Inside a braided air muscle, which forms one finger of a robot hand, a bladder holds the air.

- It lies in a braid of 11 mm bore. At 5 bar and 40° of curl the braid opens to 12.6 mm.
- A leaf spring, 6 x 0.5 mm, runs along one side between bladder and braid. Its corners must not stand out and chafe the braid.
- Each end goes over a plug with three barbs of 8.8 mm. On the spring's side a flat, 3 mm from the axis, is cut across the barbs. The plugs' collars are 128 mm apart. Crimped ferrules press everything onto the barbs, with the braid's inside still at 11 mm.
- The finger bends to 90° about ten times a minute, two shifts a day, and must straighten again easily.
- Compressed air, oil-free but possibly moist; indoor use.
- 800 pieces a year.

The section is the same from end to end, so the tube is extruded, vulcanised and cut to length. EPDM stretches easily, bears moist air and lasts in bending.

At 11 mm outside it fills the braid, so no pressure is spent on swelling into a gap. A flat 4.1 mm from the axis beds the spring. The spring's outer corners then lie at √(4.6² + 3²) = 5.49 mm, just inside the braid's 5.5 mm.

The wall is 1.5 mm, also behind the flat, so that no side thins first when the tube swells by 15%. Its 8 mm bore stretches over the 8.8 mm barbs. Between barb and braid there is 1.1 mm of room, and between the plug's flat and the spring as much (4.1 - 3), so the crimp squeezes the rubber firmly and seals it.

The length of 127.5 mm leaves 0.25 mm at each collar; the tube can be pushed home without buckling.

The model, in CadQuery:

```python
"""Inner tube."""

import cadquery as cq

MUSCLE_L = 144
TUBE_D = 11
TUBE_BORE = 8
TUBE_ROOM = 0.25
SPRING_X = 4.1
STOP_Z = 8
TUBE_L, TUBE_WALL = MUSCLE_L - 2 * (STOP_Z + TUBE_ROOM), (TUBE_D - TUBE_BORE) / 2


def tube_body(inset=0.0):
    """Round, with a flat for the leaf spring."""
    flat = (
        cq.Workplane("XY", origin=(SPRING_X - inset, 0, 0))
        .box(TUBE_D, TUBE_D, TUBE_L, centered=(False, True, False))
    )
    return cq.Workplane("XY").circle(TUBE_D / 2 - inset).extrude(TUBE_L).cut(flat)


result = tube_body().cut(tube_body(TUBE_WALL))
```
